A drone's folding arm is kept open by a thumb-operated latch that must close by itself when the arm swings up, even when dry and dusty. The latch turns on a 4 mm dowel fixed across a 10 mm wide rail on the arm. The rail's flat top, 7.5 mm above that dowel's axis, stops the latch when it is shut; outboard of the dowel it falls away by 12 degrees. From that pivot, the 4 mm catch pin on the frame lies 29 mm inboard and 1 mm higher, in an ear 10 mm wide whose top is 6 mm above the pivot. A coil spring of 6 mm diameter pushes up 22 mm outboard, its top 8.5 mm above the pivot. The latch may open by 12 degrees. It carries only the arm's weight, about 80 N at the catch, and perhaps three times that in a hard landing. We need 1,200 a year.

The rail and the ear are both 10 mm wide, so I make the lever a channel that straddles them: 18 mm wide outside with a 10.4 mm slot, which leaves two 3.8 mm cheeks under a 3 mm web. It is milled from 6061-T6 and anodised.

The hook drops behind the catch pin with 0.2 mm play. As the pin lies 1 mm above the pivot, a pull on the arm turns the hook further shut. The hook's tip is 2.5 mm below the pivot; 12 degrees lifts it to 4 mm above, which clears the pin's top by 1 mm. A 33 degree ramp on the nose lets the lever ride over the pin when the arm closes.

The tail reaches 50 mm, for leverage under the thumb, and narrows to 14 mm. A shallow 6.5 mm seat under the web keeps the spring in place.

The model, in CadQuery:

```python
"""Latch lever. A channel over the rail, about its pivot. The ramp at its nose rides over the catch pin, and the hook drops behind it."""

from math import radians, tan
import cadquery as cq

RAIL_W = 10
DOWEL_D = 4
DOWEL_LOOSE = 4.03
CATCH_AT = (-7, 24)
LATCH_AT = (22, 23)
LEVER_W, LEVER_TAIL_W, LEVER_NOSE, LEVER_TAIL, LEVER_WEB, LEVER_RISE = 18, 14, 42, 50, 3, 7.5
LEVER_RAMP, HOOK_TIP = 33, -2.5  # the nose's ramp rides over the pin even when dry
HOOK_PLAY = 0.2
SPRING_X = 44
SPRING_SEAT_D = 6.5
SPRING_HEAD = LATCH_AT[1] + LEVER_RISE + 1


def corners_at(body, *points):
    return body.newObject([body.edges("|Y").edges(cq.selectors.NearestToPointSelector((x, 0, z))).val() for x, z in points])


cx, cz = CATCH_AT[0] - LATCH_AT[0], CATCH_AT[1] - LATCH_AT[1]
r, top = DOWEL_D / 2 + HOOK_PLAY, LEVER_RISE + LEVER_WEB
roof, toe = cz + r + 0.1, cx - r - 1.5

side = (
    cq.Workplane("XZ")
    .polyline([
        (-LEVER_NOSE, top),
        (-LEVER_NOSE, HOOK_TIP + (toe + LEVER_NOSE) * tan(radians(LEVER_RAMP))),
        (toe, HOOK_TIP),
        (cx - r, HOOK_TIP),
        (cx - r, roof),
        (cx + 4, roof),
        (cx + 12, -4.5),
        (4, -4.5),
        (14, 3),
        (30, 5),
        (LEVER_TAIL - 8, LEVER_RISE),
        (LEVER_TAIL, LEVER_RISE),
        (LEVER_TAIL, top),
    ])
    .close()
    .extrude(LEVER_W / 2, both=True)
)
side = corners_at(side, (cx - r, roof)).fillet(2.1)
side = corners_at(side, (cx + 4, roof), (cx + 12, -4.5), (4, -4.5), (14, 3)).fillet(4.2)
side = corners_at(side, (-LEVER_NOSE, top)).fillet(2)

half = [(-LEVER_NOSE, LEVER_W / 2), (16, LEVER_W / 2), (26, LEVER_TAIL_W / 2), (LEVER_TAIL, LEVER_TAIL_W / 2)]
plan = (
    cq.Workplane("XY")
    .workplane(offset=top)
    .polyline(half + [(x, -y) for x, y in reversed(half)])
    .close()
    .extrude(-20)
    .edges("|Z and (not <X)")
    .fillet(5)
)

channel = cq.Workplane("XY").workplane(offset=LEVER_RISE).rect(3 * LEVER_TAIL, RAIL_W + 0.4).extrude(-20)
spring_seat = (
    cq.Workplane("XY", origin=(SPRING_X - LATCH_AT[0], 0, SPRING_HEAD - LATCH_AT[1]))
    .circle(SPRING_SEAT_D / 2)
    .extrude(-2)
)
pivot = cq.Workplane("XZ").circle(DOWEL_LOOSE / 2).extrude(LEVER_W, both=True)

lever = side.intersect(plan).cut(channel).cut(spring_seat).cut(pivot)

result = lever
```
